At the mouth of a dredging tube of 144 mm bore, this part carries the rotating cutter head and lets slurry in past it. It sits on a 35 mm shaft with a key 10 mm wide and 32 mm long. Measured forward from the shaft collar that it rests against, the tube ends at 25.5 mm, and an end washer of 46 mm diameter clamps the part 47.5 mm from the collar. The head's carrier ring, 160.4 mm inside and 10 mm thick, joins it from 32.5 to 42.5 mm. The drive gives 200 N m, 260 at peak, and a 3 kN push can land 139 mm off the axis. It must admit 60 m³/h with stones of up to 20 mm and nothing larger, since the passage behind, from 51 to 72 mm radius, is 21 mm wide. Thirty a year.

Hub and strainer become one disc, so no weld lies near the shaft, where the head's bending is greatest. The only weld is at the rim.

The disc is 160 mm across and 20 mm thick, and starts 2 mm ahead of the tube. The carrier ring sits 5 mm in from both its faces, which leaves a corner for a fillet weld on each side. A neck of 54 mm runs back to the collar, so the key bears over its whole length. A 4 mm bevel eases the corner between neck and disc.

Eight curved slots, each 20 mm wide, lie between 52 and 72 mm radius, straight in front of the passage. They stop any round stone that could lodge behind. Together they open about 4,760 mm², so 60 m³/h enters at 3.5 m/s. Webs of 14 mm remain between them, and 8 mm of rim outside.

It is turned from S355 for the weld, then broached, and the slots are milled.

The model, in FreeCAD:

```python
"""Cutter hub. Hub and strainer in one piece: it is welded only at its rim, where the head's bending is least. z runs forward; the face of the shaft collar is at z = 420.5."""

import math
import FreeCAD as App
import Part
from FreeCAD import Vector

CUTTER_BEARING = (35, 55, 14)
CUTTER_NOSE = 417
SOLIDS, INLETS, INLET_R, INLET_ARC = 20, 8, 62, 13  # slots in the hub: no passage behind them is narrower
HUB_END, HUB_R, HUB_T = 468, 80, 20
CUTTER_KEYS = ((329.5, 12.5, 8, 4), (443, 17.5, 10, 5))  # DIN 6885: middle, shaft radius, width, depth


def polar(r, angle):
    return r * math.cos(math.radians(angle)), r * math.sin(math.radians(angle))


def turned(points):
    """A half section about z from corners (r, z) or (r, z, chamfer)."""
    corners = []
    for before, here, after in zip(points[-1:] + points[:-1], points, points[1:] + points[:1]):
        p = Vector(*here[:2])
        corners += [p + (Vector(*q[:2]) - p).normalize() * here[2] for q in (before, after)] if len(here) > 2 else [p]
    return Part.Face(Part.makePolygon([Vector(p.x, 0, p.y) for p in corners + corners[:1]]))


def keyway(bore, width, depth, z0, z1):
    """A keyway to DIN 6885 in a hub, toward +x."""
    return Part.makeBox(bore / 2 + depth, width, z1 - z0, Vector(0, -width / 2, z0))


def slot(arc, width, z):
    """A round-ended slot along an arc about z, given by its start, middle and end."""
    start, middle, end = [Vector(x, y, 0) for x, y in arc]
    half = width / 2
    inner = [p * (1 - half / p.Length) for p in (start, middle, end)]
    outer = [p * (1 + half / p.Length) for p in (start, middle, end)]
    start_tip = start + Vector(start.y, -start.x, 0).normalize() * half
    end_tip = end + Vector(-end.y, end.x, 0).normalize() * half
    edges = [
        Part.Arc(*outer).toShape(),
        Part.Arc(outer[2], end_tip, inner[2]).toShape(),
        Part.Arc(inner[2], inner[1], inner[0]).toShape(),
        Part.Arc(inner[0], start_tip, outer[0]).toShape(),
    ]
    return Part.Face(Part.Wire(edges)).translated(Vector(0, 0, z))


CUTTER_D = CUTTER_BEARING[0]
HUB_Z = CUTTER_NOSE + 3.5
INLET_ARCS = [[polar(INLET_R, 360 * k / INLETS + way * INLET_ARC / 2) for way in (-1, 0, 1)] for k in range(INLETS)]

r, back = CUTTER_D / 2 + 0.02, HUB_END - HUB_T
part = turned([(r, HUB_Z, 0.3), (27, HUB_Z, 1), (27, back, 4), (HUB_R, back, 0.5), (HUB_R, HUB_END, 0.5), (r, HUB_END, 0.5)]).revolve(Vector(0, 0, 0), Vector(0, 0, 1), 360)
part = part.cut(keyway(CUTTER_D, CUTTER_KEYS[1][2], 3.3, HUB_Z, HUB_END))
inlets = [slot(arc, SOLIDS, back).extrude(Vector(0, 0, HUB_T)) for arc in INLET_ARCS]
part = part.cut(inlets)

result = part
Part.show(result)
```
